Along one long edge of a lifting deck, under a 6 mm plate 2,970 mm long, this member stiffens the edge and closes the side of the frame. At the deck's corners it meets end members 180 mm high and 80 mm wide, cut at 45°, and it must bear one foot of a load, 6 kN, standing at mid-length. A 60 mm hinge pin has to be pushed in from outside, and later greased, on an axis 1,045 mm from the deck's middle, to the left as seen from outside, and 80 mm below the plate's underside; 30 are needed a year.

A channel 180 mm high matches the end members, and its flanges give a wide seat under the thin plate. The section is 70 mm wide and drawn 9 mm thick throughout; the rolled channel to buy, UPN 180, has an 8 mm web and 11 mm flanges, and is slightly stronger. Between the end members 6 kN at mid-length makes 4.3 kN m, about 31 MPa, and the edge sags about 1 mm. S235 is enough.

The flat back faces outward, so the deck has a smooth side. Both ends are sawn at 45° to close the corners, and the length is 2,970 mm over the outside.

One 70 mm hole in the back is there to let the pin and later the grease gun through. Welding can easily shift the hole 2 mm from the pin's seat, and a 62 mm hole would leave the pin only 1 mm all round; this one leaves it 5 mm. It lies 10 mm above mid-height, where bending stress is low.

The part in FreeCAD (millimetres):

```python
"""Far deck rim. Its back, the deck's outer side, lies on z = 0; the flanges point inward along +z, and the deck plate is on the +y side."""

import FreeCAD as App
import Part
from FreeCAD import Vector

PIVOT_X, PIVOT_H = 1045, 80  # the pin's axis: from the deck's middle, and below the plate's underside
FRAME_L = 2970
RAIL_H = 180
RIM = dict(w=RAIL_H, h=70, wall=9)
PIN_ACCESS = 70  # 5 all round the 60 mm pin, since welding can shift the hole 2 from the pin's seat

hand = 1

w, h, wall = RIM["w"], RIM["h"], RIM["wall"]

# The channel's outside, with both ends sawn at 45 degrees: longest at the back
side = Part.Face(Part.makePolygon([
    Vector(-FRAME_L / 2, -w / 2, 0),
    Vector(FRAME_L / 2, -w / 2, 0),
    Vector(FRAME_L / 2 - h, -w / 2, h),
    Vector(-FRAME_L / 2 + h, -w / 2, h),
    Vector(-FRAME_L / 2, -w / 2, 0),
]))
rim = side.extrude(Vector(0, w, 0))

# The space between the flanges
rim = rim.cut(Part.makeBox(FRAME_L, w - 2 * wall, h, Vector(-FRAME_L / 2, wall - w / 2, wall)))

# The pin's access hole, through the web
rim = rim.cut(Part.makeCylinder(PIN_ACCESS / 2, 3 * wall, Vector(PIVOT_X, hand * (RAIL_H / 2 - PIVOT_H), -wall)))

result = rim
Part.show(result)
```
